Please design the upper half-shell of a 40G plug; it carries everything else. Make 200,000 yearly, conductive, for 0–70 °C. Datum: x from tip, y from centre, z from seam, negative towards this half. Millimetres.

Cage: 18.35 wide, z=−4.25 until x=52.4, then z=−7.65 at most. Stop face x=4.2, recess at least 10.6×1.2. Latch shoulders x=33.8.

Card: x=1.7–29, z=1–2, 16.4 wide until x=7.5, 15.4 from x=8.2, R1 notches at (11.2, ±7.9), pushed rearward by 60 N. On it, wire pairs in resin, 12.7 wide, reach z=−0.1; behind it they gather to Ø5.4 at x=44.9.

Cover: tongues x=12.9–14.1, |y|>7.9, z=0.3–1.25; laps x=35.8–51.1, |y|=6–6.9, widening to the sides behind x=41.8, 0.8 deep; M1.6 screws (56.1, ±5.9) reaching z=−3.25.

Latch: 0.46×4.4 arms, outer faces |y|=9.075, dipping to 8.175 at x=33.8–37; tips x=30.4–34.8, 1.6 high; wings x=34.8–36.4, z=±3.1; sliding 2.5; arms deepening to z=−4.4 from x=54; bridge behind x=57.45, in a moulded tab that begins at z=−5.02 and lies outward of it. Springs Ø2, x=43.8–51, |y|=7.25, z=−1.97; lugs ahead, x=42.2–43.8.

Cable: Ø6.8 collar x=46.4–51.4; boot flange 11.4×7.6, x=51.7–54.2; neck 8.6×7.6; keel 8.4 wide, x=53.1–56.6, to z=−6.2; pull 125 N.

This half has shoulders, threads, wells and grooves in one small body, and 200,000 a year pays for a die. I choose hot-chamber zinc casting with two side slides, plated with copper and nickel for conduction. The M1.6 holes are drilled and tapped after plating, so the threads stay true; the screws engage 3.25 mm, two diameters.

The roof is 2.3 mm thick and its stop recess 1.5 mm deep, which leaves 0.8 mm. Two posts rise beside the card. Ramps of 12 degrees in their rear faces wedge the cover's tongues down. Ribs of 0.95 mm radius stand in the card's notches and take the 60 N, at 60 / (2 x 0.75 x 1.0) = 40 MPa.

The latch runs in open side channels, and each spring has a well that holds it before the cover goes on. Beyond the cage a nose block stands 3.0 mm out. It gives the keel a pocket with 1 mm of zinc over it. The stop recess and the posts' inner faces have 1 degree of draft, the ribs and the hollow for the card's parts 3.

CAD program (FreeCAD, mm):

```python
"""Base shell."""

from math import radians, tan

import FreeCAD as App
import Part
from FreeCAD import Vector

WIDTH, HEIGHT = 18.35, 8.5
SIDE, FACE = WIDTH / 2, HEIGHT / 2
NOSE_X = 52.4  # all that lies before this enters the cage
STOP_X = 4.2  # face that meets the cage's stop tab
SHOULDER_X = STOP_X + 29.6  # faces that the cage's latch flaps hold
RECESS_W, RECESS_DEPTH = 14.5, 1.5  # room for the stop tab
CARD_T = 1.0
CARD_Z = FACE - 2.25 - CARD_T  # the card's face toward the base
LENGTH = 59.5
WALL, EDGE_R, INSIDE_R, DRAFT = 0.85, 0.25, 0.4, 3
FIT_DRAFT = 1  # on faces that locate or guide
SNUG, FIT, PLAY = 0.05, 0.1, 0.15  # room at what locates, at what only passes, and round what slides
COPPER_UM, NICKEL_UM = 8, 8  # the shells' plating
COAT = (COPPER_UM + NICKEL_UM) / 1000
CRUSH = 0.04  # by so much the hooks are tight once plated, and yield as the screws shut the shells
ROOF_T, LEAD_IN = 2.3, 0.8
NOSE_END, NOSE_H, NOSE_R = 57.3, 3.0, 0.6
HEEL_H = 0.55
POST_X, POST_END, POST_Y = 8.6, 13.8, 7.9
HOOK_Z, HOOK_REACH, HOOK_GAP = 1.25, 0.9, 0.3  # the cover's tongues wedge under ramps in the posts
HOOK_X = POST_END - HOOK_REACH - HOOK_GAP
HOOK_MOUTH = HOOK_Z + PLAY + 4 * COAT  # room for the plating on tongue, ramp and both faces of the seam
HOOK_FALL = (PLAY + CRUSH) * (POST_END - HOOK_X) / HOOK_REACH
INNER_Y = POST_Y - FIT  # edge of what lies between the other shell's walls
ROOM_W, THROAT_W, THROAT_X, ROOM_END = 13.5, 10.4, 35, 46.2
LAP_X, LAP_Y, LAP_W, LAP_H, LAP_DRAFT = 35.8, 6, 0.9, 0.8, 5  # the cover's laps, which close the seam and locate it on the base
BULKHEAD_T, CARD_GAP = 1.2, 0.25  # walls that close the front round the card
RIB_X, NOTCH_R = 11.2, 1.0  # ribs of the base stand in the card's notches
SCREW_X, SCREW_PITCH = 56.1, 11.8
SCREWS = [(SCREW_X, side * SCREW_PITCH / 2) for side in (1, -1)]
SCREW_D = 1.6
TAP_DRILL, TAP_DEPTH, DRILL_DEPTH = 1.25, 3.85, 4.4
STROKE = 2.5
STRIP = 0.46
ARM_H, CAM_H, DIP = 4.4, 1.6, 1.0
ARM_IN = SIDE - FIT - STRIP  # an arm's inner face: with all its play, it stays within the module's width
ARM_Y, CHANNEL_Y, DIP_Y = ARM_IN + STRIP / 2, ARM_IN - PLAY, SIDE - DIP - STRIP / 2
POCKET_Y = SIDE - DIP - STRIP - SNUG  # the dip rides on this floor, which keeps the cam up under the cage's flap
LEAD_L, LEAD_DEPTH = 1, 0.35  # ramp over which a lifted flap leaves the shoulder
ARM_X, CAM_TIP = SHOULDER_X + 1, 30.4  # between these the arm is a narrow cam, in a slot through the shoulder
CREST = 0.08  # what the bend's radius takes off the cam's corner
WING_L, WING_H = 1.6, 0.9  # wings on the dip run in grooves of both shells, and hold the arm in
LUG_X = 43.8
LUG_L = 1.6
LUG_Y = 6.25
LUG_Z = (STRIP - ARM_H) / 2
GUSSET_L, GUSSET_H = 3.5, 2.2  # the arm widens into a cheek, which is bare metal down to its fold
TONGUE_END = 65.5
ARM_LINE = [(TONGUE_END, ARM_Y), (40.5, ARM_Y), (37, DIP_Y), (SHOULDER_X, DIP_Y), (SHOULDER_X - STROKE, ARM_Y + CREST), (CAM_TIP, ARM_Y - 0.4)]
SPRING_FITTED = 7.2
SPRING_Y, SPRING_BORE = 7.25, 2.2
WELL_X, WELL_END = LUG_X - LUG_L - 2 * PLAY, LUG_X + SPRING_FITTED  # a well in the base holds each spring while the cover is off
BOOT_L = 23.5
BOOT_ROWS = [(0.1, 6.2), (11, 5.7), (BOOT_L, 4.5)]  # x, radius
FLANGE_X, FLANGE_END, FLANGE_W = 51.7, 54.2, 11.4
KEEL_X, KEEL_L, KEEL_H = 53.1, 3.5, 6.2  # the flange reaches down into the base's nose block
NECK_W, NECK_H, FLARE_L, FLARE_W, FLARE_H = 8.6, 7.6, 1.3, 10.6, 8  # the neck flares into the boot's root
COLLAR_D = 6.8
BITE_XS, BITE_H, BITE_W = (47.4, 48.9, 50.4), 0.5, 1.2  # ribs of the shells that press the collar into the jacket
CARD_END = 29

ORIGIN = Vector(0, 0, 0)
ALONG, ACROSS, UP = Vector(1, 0, 0), Vector(0, 1, 0), Vector(0, 0, 1)


def lean(height, degrees=DRAFT):
    """How far a drafted face runs in over its height."""
    return height * tan(radians(degrees))


def span(x0, x1, y0, y1):
    """A rectangle between two corners, on the seam's plane."""
    return [(x0, y0), (x1, y0), (x1, y1), (x0, y1)]


def polygon(corners):
    """A flat face between these corners."""
    return Part.Face(Part.makePolygon(corners + corners[:1]))


def along_x(points, x0, x1):
    """A bar from x0 to x1, with its section given as y, z."""
    return polygon([Vector(x0, y, z) for y, z in points]).extrude(Vector(x1 - x0, 0, 0))


def along_y(points, y0, y1):
    """A bar from y0 to y1, with its section given as x, z."""
    return polygon([Vector(x, y0, z) for x, z in points]).extrude(Vector(0, y1 - y0, 0))


def twin(shape, normal):
    """A shape together with its mirror image. The shape's own placement must be null."""
    return shape.fuse(shape.mirror(ORIGIN, normal))


def edges_at(shape, z):
    """The edges that lie at this height."""
    return [e for e in shape.Edges if abs(e.CenterOfMass.z - z) < 0.01]


def drafted(points, height, degrees=DRAFT):
    """A block with a convex outline on the seam's plane, whose sides run in over its height."""
    run = lean(abs(height), degrees)
    foot = [Vector(x, y, 0) for x, y in points]
    head = []
    for i, corner in enumerate(foot):
        before = (corner - foot[i - 1]).normalize()
        after = (foot[(i + 1) % len(foot)] - corner).normalize()
        inward = (after - before) * (run / abs(before.cross(after).z))
        head.append(corner + inward + Vector(0, 0, height))
    faces = [polygon(foot), polygon(head)]
    faces += [polygon([foot[i - 1], foot[i], head[i], head[i - 1]]) for i in range(len(foot))]
    return Part.makeSolid(Part.makeShell(faces))


def rounded_block(length, width, radius, height, degrees=DRAFT):
    """A block with round corners, whose sides run in over its height."""
    run, x, y = lean(height, degrees), length / 2, width / 2
    lengthwise = along_x([(-y, 0), (y, 0), (y - run, height), (run - y, height)], radius - x, x - radius)
    crosswise = along_y([(-x, 0), (x, 0), (x - run, height), (run - x, height)], radius - y, y - radius)
    corner = Part.makeCone(radius, radius - run, height, ORIGIN, UP, 90)
    corners = [
        corner.rotated(ORIGIN, UP, turn).translated(Vector(i * (x - radius), j * (y - radius), 0))
        for i, j, turn in ((1, 1, 0), (-1, 1, 90), (-1, -1, 180), (1, -1, 270))
    ]
    return lengthwise.multiFuse([crosswise] + corners).removeSplitter()


def slot_wire(x, length, width):
    """The outline of a slot that lies across the x axis."""
    y, r = (length - width) / 2, width / 2
    return Part.Wire([
        Part.LineSegment(Vector(x, -y, -r), Vector(x, y, -r)).toShape(),
        Part.Arc(Vector(x, y, -r), Vector(x, y + r, 0), Vector(x, y, r)).toShape(),
        Part.LineSegment(Vector(x, y, r), Vector(x, -y, r)).toShape(),
        Part.Arc(Vector(x, -y, r), Vector(x, -y - r, 0), Vector(x, -y, -r)).toShape(),
    ])


def boot_anchor():
    """The part of the boot that the shells hold: flange, keel and neck."""
    top, root = NECK_H / 2 + FIT, LENGTH + BOOT_ROWS[0][0]
    flange = Part.Face(slot_wire(FLANGE_X, FLANGE_W, NECK_H)).extrude(Vector(FLANGE_END - FLANGE_X, 0, 0))
    # The flange leans back, clear of the shells' thin walls in the cage
    side = [(FLANGE_X, 0), (KEEL_X - FIT, top), (FLANGE_END - lean(top), top), (FLANGE_END, 0)]
    side += [(x, -z) for x, z in side[2:0:-1]]
    flange = flange.common(along_y(side, -SIDE, SIDE))
    neck = Part.makeLoft(
        [
            slot_wire(KEEL_X, NECK_W, NECK_H),
            slot_wire(root - FLARE_L, NECK_W, NECK_H),
            slot_wire(root, FLARE_W, FLARE_H),
        ],
        True,
        True,
    )
    keel = rounded_block(KEEL_L, NECK_W - 2 * FIT, 1, KEEL_H)
    keel = keel.rotated(ORIGIN, ALONG, 180).translated(Vector(KEEL_X + KEEL_L / 2, 0, 0))
    return flange.fuse(neck).fuse(keel)


def clamp_room():
    """Room for the shield collar, less the rings by which the shells bite the cable."""
    radius, tip = COLLAR_D / 2, BITE_W / 2 - BITE_H / tan(radians(60))
    points = [(ROOM_END - 1, 0), (ROOM_END - 1, radius)]
    for x in BITE_XS:
        points += [(x - BITE_W / 2, radius), (x - tip, radius - BITE_H), (x + tip, radius - BITE_H), (x + BITE_W / 2, radius)]
    points += [(KEEL_X, radius), (KEEL_X, 0)]
    return polygon([Vector(x, y, 0) for x, y in points]).revolve(ORIGIN, ALONG, 360)


def laps(room):
    """The cover's two laps, grown by this room. Each widens into a key that shuts a spring's well."""
    front, key, rear = LAP_X - room, WELL_X - FIT - room, WELL_END + FIT + room
    inner, outer = LAP_Y - room, LAP_Y + LAP_W + room
    depth = LAP_H + 3 * room
    lap = drafted(span(front, rear, inner, outer), -depth, LAP_DRAFT)
    lap = lap.fuse(drafted(span(key, rear, inner, SIDE), -depth, LAP_DRAFT))
    return twin(lap, ACROSS)


def shell_room(front):
    """All that the two shells leave free along their seam, behind a bulkhead that ends at x = front."""
    edge = ARM_H / 2 + PLAY
    floor = POCKET_Y - lean(edge, FIT_DRAFT / 2)
    ramp_end, ramp_start = (x + STROKE + 4 * PLAY for x, _ in ARM_LINE[1:3])
    # Channel for an arm and its cheek
    channel = along_y(
        [(SHOULDER_X + 1, edge), (SHOULDER_X + 1, -edge), (NOSE_END - GUSSET_L, -edge), (NOSE_END, -edge - GUSSET_H),
         (NOSE_END, -HEIGHT), (LENGTH + 1, -HEIGHT), (LENGTH + 1, edge)],
        CHANNEL_Y,
        SIDE,
    )
    # Latch pocket behind the shoulder with its lead, and the cam's slot through the shoulder
    pocket = drafted(
        [(SHOULDER_X, floor), (ramp_start, floor), (ramp_end, CHANNEL_Y + FIT),
         (ramp_end, SIDE + LEAD_DEPTH), (SHOULDER_X, SIDE + LEAD_DEPTH)],
        edge,
        FIT_DRAFT / 2,
    )
    lead = drafted(
        [(SHOULDER_X - 2 * LEAD_L, SIDE + LEAD_DEPTH), (SHOULDER_X + 2 * LEAD_L, SIDE - 3 * LEAD_DEPTH),
         (SHOULDER_X + 2 * LEAD_L, SIDE + LEAD_DEPTH)],
        edge,
        FIT_DRAFT / 2,
    )
    slot = drafted(span(CAM_TIP - 2 * PLAY, ARM_X, floor, SIDE + LEAD_DEPTH), CAM_H / 2 + PLAY, FIT_DRAFT / 2)
    # Grooves for the wings, as long as the slider's way in
    groove = drafted(
        span(ARM_X - 2 * PLAY, ARM_X + WING_L + STROKE + 4 * PLAY, floor, SIDE - DIP + FIT + POCKET_Y - floor),
        edge + WING_H,
        FIT_DRAFT / 2,
    )
    latch = twin(pocket.fuse(lead).fuse(slot).fuse(groove), UP)
    room = twin(channel.fuse(latch), ACROSS)
    # Room for the card's parts, and the throat where the pairs gather
    for x0, x1, width in ((front, THROAT_X, ROOM_W), (THROAT_X - 3, ROOM_END, THROAT_W)):
        hollow = rounded_block(x1 - x0, width, 1, FACE - WALL)
        hollow = hollow.makeFillet(INSIDE_R, edges_at(hollow, FACE - WALL))
        room = room.fuse(twin(hollow, UP).translated(Vector((x0 + x1) / 2, 0, 0)))
    # Ribbed clamp for the shield collar, and the boot's seat
    return room.fuse(clamp_room()).fuse(boot_anchor())


def base_casting():
    """The base shell before it is drilled and tapped."""
    nose, heel, roof = -FACE - NOSE_H, -FACE - HEEL_H, ROOF_T - FACE
    # Side view: roof, hook post, seam, heel and nose block
    corners = [  # x, z, radius
        (2 * LEAD_IN, -FACE, 0), (0, LEAD_IN - FACE, EDGE_R), (0, roof, EDGE_R), (POST_X - lean(FACE - roof, 2), roof, INSIDE_R),
        (POST_X, FACE, 0), (POST_END - lean(FACE - HOOK_Z, 1), FACE, 0), (POST_END, HOOK_MOUTH, 0), (HOOK_X, HOOK_MOUTH - HOOK_FALL, 0),
        (HOOK_X, 0, 0), (LENGTH - lean(FACE, 1), 0, 0), (LENGTH, heel, 0), (NOSE_END, heel, INSIDE_R),
        (NOSE_END - lean(NOSE_H), nose, NOSE_R), (NOSE_X + lean(NOSE_H), nose, NOSE_R), (NOSE_X, -FACE, 0),
    ]
    base = along_y([(x, z) for x, z, _ in corners], -SIDE, SIDE)
    for x, z, radius in corners:
        if radius:
            corner = Vector(x, 0, z)
            base = base.makeFillet(radius, [min(base.Edges, key=lambda e: (e.CenterOfMass - corner).Length)])
    # The long edges where the two sides meet the face
    base = base.makeFillet(EDGE_R, [e for e in edges_at(base, -FACE) if e.BoundBox.XLength > 1])
    # Recess that ends in the stop face
    recess = rounded_block(2 * STOP_X, RECESS_W, INSIDE_R, RECESS_DEPTH, FIT_DRAFT)
    base = base.cut(recess.translated(Vector(0, 0, -FACE)))
    # Gap between the posts
    gap_y = POST_Y + lean(FACE, FIT_DRAFT)
    base = base.cut(along_x([(-POST_Y, 0), (POST_Y, 0), (gap_y, FACE), (-gap_y, FACE)], 0, CARD_END))
    base = base.makeFillet(INSIDE_R, edges_at(base, FACE))
    # Bulkhead and ledges under the card, ribs in its notches
    bulkhead = drafted(span(POST_X, POST_X + BULKHEAD_T, -POST_Y, POST_Y), CARD_Z - CARD_GAP)
    ledge = drafted(span(POST_X, CARD_END, ROOM_W / 2, POST_Y + WALL), CARD_Z)
    # Behind the hook a ledge is narrower, with a conical inner corner
    run, corner = lean(CARD_Z), Vector(HOOK_X, INNER_Y, 0)
    ledge = ledge.cut(along_y([(HOOK_X, 0), (HOOK_X - run, CARD_Z), (CARD_END, CARD_Z), (CARD_END, 0)], INNER_Y, SIDE))
    ledge = ledge.cut(along_x([(INNER_Y, 0), (INNER_Y - run, CARD_Z), (SIDE, CARD_Z), (SIDE, 0)], HOOK_X, CARD_END))
    ledge = ledge.cut(Part.makeCone(0, run, CARD_Z, corner, UP, 90).rotated(corner, UP, 180))
    # The seam edge of each rib's cone is turned into the post
    rib_r, rib_h, ribs = NOTCH_R - SNUG, CARD_T + PLAY, []
    for side in (1, -1):
        foot = Vector(RIB_X, side * POST_Y, CARD_Z)
        ribs.append(Part.makeCone(rib_r, rib_r - lean(rib_h), rib_h, foot, UP).rotated(foot, UP, side * 90))
    base = base.fuse(bulkhead).fuse(twin(ledge, ACROSS)).multiFuse(ribs).removeSplitter()
    base = base.cut(shell_room(POST_X + BULKHEAD_T))
    # Grooves for the cover's laps, and under their keys the wells for lugs and springs
    base = base.cut(laps(SNUG + 2 * COAT))
    well = along_x(
        [(LAP_Y + SNUG, 0), (LUG_Y - PLAY, -ARM_H / 2 - PLAY), (SIDE, -ARM_H / 2 - PLAY), (SIDE, 0)],
        WELL_X,
        WELL_END,
    )
    bore = Part.makeCylinder(SPRING_BORE / 2, WELL_END - WELL_X, Vector(WELL_X, SPRING_Y, LUG_Z), ALONG)
    return base.cut(twin(well.fuse(bore), ACROSS))


result = base_casting()
for x, y in SCREWS:
    for diameter, depth in ((SCREW_D, TAP_DEPTH), (TAP_DRILL, DRILL_DEPTH)):
        result = result.cut(Part.makeCylinder(diameter / 2, depth, Vector(x, y, -depth)))
result = result.removeSplitter()
Part.show(result)
```
